A linear slide is driven by a servo that the customer bolts on. This part closes the slide's motor end and carries the servo. The slide is bolted down on its underside; heights are from there, y from its centre line.
- Servo: 50 mm pilot, four M4 on a 70 mm circle at 45°, axis at height 33; peak torque 3.8 N m.
- Slide frame, 120 wide: M4 threads at (y, height) ±52, 15 and ±37.5, 6; 4 mm dowels at ±50.5, 7.
- A 39 mm coupling turns on the axis, starting 5.5 mm behind the motor face. Its M4 clamp screw, 10 mm behind the face and 10 mm off the axis, must be tightened from above with the servo in place.
- A sheet-like cover lies on top at height 66, held by two M4 at y ±10.5, 6 mm behind the motor face. Its edges rest at height 60.5, y 44 to 50.
- Needed: 1,000 a year.

The servo's alignment depends on the pilot bore and the dowel holes, so I mill the plate from 6061-T6 and cut both in one set-up, from the side that seats on the frame. One dowel hole is round and the other a slot, which absorbs the scatter in their spacing.

At 12 mm thick, the plate gives the servo's M4 full-depth threads and still sinks the frame screws' heads 4.5 mm. The bolts' share of the torque is small: 3.8 / (4 × 0.035) = 27 N each.

The pilot bore goes right through, so the coupling can start inside it. A notch 12 mm wide and 6 mm deep in the inner face opens upward from the bore and lets a key down to the clamp screw, at a slant of about 20°. The top follows the cover's underside. The cover's threads are 7.2 mm deep; their drill points stop about 1 mm above the bore.

The plate's foot is at height 0.5. If it were flush with the slide's underside, a scatter of 0.1 mm in the milling or the dowels could leave it proud, and the slide would then stand on the plate instead of its frame. Below the counterbores of the lower frame screws, 1.5 mm of metal remains.

CAD program (CadQuery, mm):

```python
"""Motor plate."""

import math
import cadquery as cq

WIDTH = 120
PLATE = 12                              # thickness
AXIS_Z = 33                             # servo's axis above the slide's underside
EDGE, LEAD_IN, BURR = 0.4, 0.5, 0.2     # chamfers: edges, mouths of fits and threads, mouths of counterbores
POINT = 118                             # drill point
PITCH = {3: 0.5, 4: 0.7, 5: 0.8, 6: 1.0}
CLEARANCE = {3: 3.4, 4: 4.5, 5: 5.5}
COUNTERBORE = {4: 8, 5: 9.5}
OBLONG = 0.8                            # by which a slotted hole is drawn out
COVER_TOP, COVER_T = 68, 2
COVER_Y = 50
LIP_Z = 60.5
COVER_SCREW_Y = 10.5
PLATE_TOP = COVER_TOP - COVER_T
PILOT_D, MOTOR_PCD, MOTOR_THREAD = 50, 70, 4                        # flange of a 60 mm servo: 50 H7, four M4 on PCD 70
KEY_NOTCH_W, KEY_NOTCH_DEPTH = 12, 6    # way for a key to the coupling's motor clamp, under the cover
CROWN_Y, LEDGE_Y = 34, 43               # where the slope under the cover starts and ends
MOTOR_PLATE_SCREWS = [(52, 15), (37.5, 6)]
MOTOR_PLATE_DOWEL = (50.5, 7)
MOTOR_PLATE_LIFT = 0.5                  # foot above the slide's underside, so that the slide stands on its frame
PLATE_SINK = 4.5
PLATE_DOWEL = (4.02, 3.8, 4.5, 5.5)     # d, pilot, depth, drill
COVER_TAP = (4, 7.2, 8.3)               # d, depth of the thread, and of the drill's full diameter


def both_sides(points):
    return [(s * y, z) for s in (-1, 1) for y, z in points]


def mirrored(half):
    """The corners (y, z, radius) of a symmetric outline, from those of its +y half."""
    return half + [(-y, z, r) for y, z, r in reversed(half)]


def outline(corners):
    """A sketch with these corners (u, v, radius)."""
    points = [c[:2] for c in corners]
    sketch = cq.Sketch().polygon(points + points[:1])
    for u, v, r in corners:
        if r:
            sketch = sketch.reset().vertices(cq.selectors.NearestToPointSelector((u, v, 0))).fillet(r)
    return sketch.reset()


def on_x(x, way, places):
    """Places (y, z) on a face at x that looks along way (1 or -1)."""
    return [cq.Location(cq.Plane(origin=(x, y, z), xDir=(0, 1, 0), normal=(way, 0, 0))) for y, z in places]


def placed(tool, locations):
    return cq.Workplane("XY").newObject([tool.moved(location) for location in locations])


def turned(*profile):
    """A cutter that hangs from the origin, from its profile (radius, z)."""
    return cq.Workplane("XZ").polyline([(0, 0), *profile]).close().revolve(360, (0, 0, 0), (0, 1, 0)).val()


def bore(d, depth, lead_in):
    r = d / 2
    return turned((r + lead_in, 0), (r, -lead_in), (r, -depth), (0, -depth))


def point_length(d):
    return d / 2 / math.tan(math.radians(POINT / 2))


def drilled(d, depth):
    return turned((d / 2, 0), (d / 2, -depth), (0, -depth - point_length(d)))


def reamed(d, pilot, depth, drill):
    return turned(
        (d / 2 + LEAD_IN, 0), (d / 2, -LEAD_IN), (d / 2, -depth),
        (pilot / 2, -depth), (pilot / 2, -drill), (0, -drill - point_length(pilot)),
    )


def tapped(d, thread, drill):
    return reamed(d, d - PITCH[d], thread, drill)


def counterbored(screw, sink, through, lead_in=EDGE):
    r, head = CLEARANCE[screw] / 2, COUNTERBORE[screw] / 2
    return turned((head + lead_in, 0), (head, -lead_in), (head, -sink), (r, -sink), (r, -through), (0, -through))


def motor_plate_outline():
    side = WIDTH / 2
    return outline(mirrored([(side, MOTOR_PLATE_LIFT, 0.8), (side, LIP_Z - (side - COVER_Y), 1), (COVER_Y, LIP_Z, 0), (LEDGE_Y, LIP_Z, 6.5), (CROWN_Y, PLATE_TOP, 2)]))


MOTOR_HOLES = [(s * MOTOR_PCD / 8 ** 0.5, AXIS_Z + t * MOTOR_PCD / 8 ** 0.5) for s in (-1, 1) for t in (-1, 1)]
PLATE_COVER_HOLES = [(PLATE / 2, s * COVER_SCREW_Y) for s in (-1, 1)]


def dowel_seats(body):
    """A round hole places the piece, and a slot keeps it from turning."""
    hole, slot = both_sides([MOTOR_PLATE_DOWEL])
    d, pilot, depth, drill = PLATE_DOWEL
    y, z = slot
    slotted = (
        cq.Workplane("YZ", origin=(PLATE, y, z))
        .slot2D(d + OBLONG, d)
        .extrude(-depth)
    )
    mouth = cq.selectors.BoxSelector((PLATE - 0.1, y - 4, z - 3), (PLATE + 0.1, y + 4, z + 3))
    return (
        body
        .cut(placed(reamed(d, pilot, depth, drill), on_x(PLATE, 1, [hole])))
        .cut(placed(drilled(pilot, drill), on_x(PLATE, 1, [slot])))
        .cut(slotted)
        .edges(mouth).chamfer(LEAD_IN)
    )


plate = (
    cq.Workplane("YZ")
    .placeSketch(motor_plate_outline())
    .extrude(PLATE)
    .faces("<X").edges().chamfer(EDGE)
)
plate = (
    plate
    .cut(placed(bore(PILOT_D, PLATE, LEAD_IN), on_x(0, -1, [(0, AXIS_Z)])))
    .cut(placed(bore(MOTOR_THREAD, PLATE, EDGE), on_x(0, -1, MOTOR_HOLES)))
    .cut(placed(counterbored(4, PLATE_SINK, PLATE, BURR), on_x(0, -1, both_sides(MOTOR_PLATE_SCREWS))))
)
plate = dowel_seats(plate)
key_notch = (
    cq.Workplane("XY", origin=(PLATE - KEY_NOTCH_DEPTH, 0, AXIS_Z))
    .box(KEY_NOTCH_DEPTH, KEY_NOTCH_W, PLATE_TOP - AXIS_Z, centered=(False, True, False))
)
plate = (
    plate
    .cut(key_notch)
    .cut(placed(tapped(*COVER_TAP), [cq.Location((x, y, PLATE_TOP)) for x, y in PLATE_COVER_HOLES]))
)

result = plate
```
